- Job: the visible top and electric screen of a guitar pickup. It must look bright, resist sweat and let a magnetic field through.
- Datum: centre of the plane of the bobbins' tops, z up.
- Outside: moves freely in a ring opening of 71.5 x 40.5 mm.
- Inside: presses flat on two coil bobbins, together 67 x 36.5 mm, whose tops are flat across 35.7 mm.
- Six steel screw heads, 5 mm across, pass through it at x = ±5, ±15, ±25, y = 9.25 and move up and down.
- Closes over a brass baseplate, 68.6 x 37.4 mm, whose floor lies between z = −13 and −13.8. It is soldered to this midway along both long sides.
- The plate's feet spread outward below z = −16.7.
- A hand leans on it with 100 N, backed by the bobbins.
- Mass: 30 g at most.
- Quantity: 100,000 a year.

Steel would draw the field away from the strings, and plastic would need a conductive coat to screen and solder. Brass C260 does both jobs and draws deep. The cover is drawn from 0.5 mm sheet, trimmed, pierced, polished and plated to a chrome finish. It weighs about 5,650 mm² × 0.5 × 0.0085 = 24 g.

The walls measure 70 x 38.8 mm. Trimming close to the wall leaves the start of the drawn flange as a 0.4 mm lip, so the rim is 70.8 x 39.6 mm and still clears the ring opening by 0.35 mm at each end.

The top edge has a 1.5 mm outer radius. Inside that is 1 mm, only two thicknesses, which is tight for the draw, but it leaves 35.8 mm of flat inside for the bobbins. Upright corners have 3.2 mm.

At 15.7 mm high, the wall passes the plate's underside by 1.4 mm, which gives the solder a wall to hold. Solder does not wet chrome, though, so before soldering the inside of each long wall must be ground bare to the brass midway along, 10 mm long and 3 mm up from the rim. The six holes are 5.4 mm, 0.2 mm clear all round the heads, and are pierced after drawing so that they stay round.

CAD program (CadQuery, mm):

```python
"""Cover. Here z = 0 is the top's outer face, 0.5 mm above the datum at the bobbins' tops."""

import math
import cadquery as cq

POLES, PITCH = 6, 10
SPAN = (POLES - 1) * PITCH
POLE_X = [i * PITCH - SPAN / 2 for i in range(POLES)]
ROW_Y = 9.25                                    # the row of screw heads lies behind the middle
COVER_L, COVER_W, COVER_H = 70, 38.8, 15.7
COVER_T = 0.5
CORNER_R, TOP_R = 3.2, 1.5
LIP, LIP_R = 0.4, 1.5                           # the start of the drawn flange stays after trimming
COVER_HOLE = 5.4


def drawn_form(inset, margin=8):
    """The flanged box under the cover's outer face (inset 0) or inner face (inset COVER_T); top at z = -inset."""
    under_r = LIP_R + COVER_T
    trimmed_off = under_r - math.sqrt(under_r**2 - (LIP_R - LIP)**2)
    flange_z = -COVER_H - trimmed_off + COVER_T - inset
    flange = (
        cq.Workplane("XY", origin=(0, 0, flange_z))
        .rect(COVER_L + 2 * margin, COVER_W + 2 * margin)
        .extrude(-margin)
    )
    flange_root = cq.selectors.BoxSelector(
        (-COVER_L / 2 - 1, -COVER_W / 2 - 1, flange_z - 0.1),
        (COVER_L / 2 + 1, COVER_W / 2 + 1, flange_z + 0.1),
        boundingbox=True,
    )
    return (
        cq.Workplane("XY", origin=(0, 0, flange_z))
        .rect(COVER_L - 2 * inset, COVER_W - 2 * inset)
        .extrude(-inset - flange_z)
        .edges("|Z").fillet(CORNER_R - inset)
        .faces(">Z").edges().fillet(TOP_R - inset)
        .union(flange)
        .edges(flange_root).fillet(LIP_R + inset)
    )


trim = (
    cq.Workplane("XY")
    .rect(COVER_L + 2 * LIP, COVER_W + 2 * LIP)
    .extrude(-2 * COVER_H)
    .edges("|Z").fillet(CORNER_R + LIP)
)

cover = (
    drawn_form(0)
    .cut(drawn_form(COVER_T))
    .intersect(trim)
    .faces(">Z").workplane(origin=(0, 0, 0))
    .pushPoints([(x, ROW_Y) for x in POLE_X])
    .hole(COVER_HOLE)
)

result = cover
```
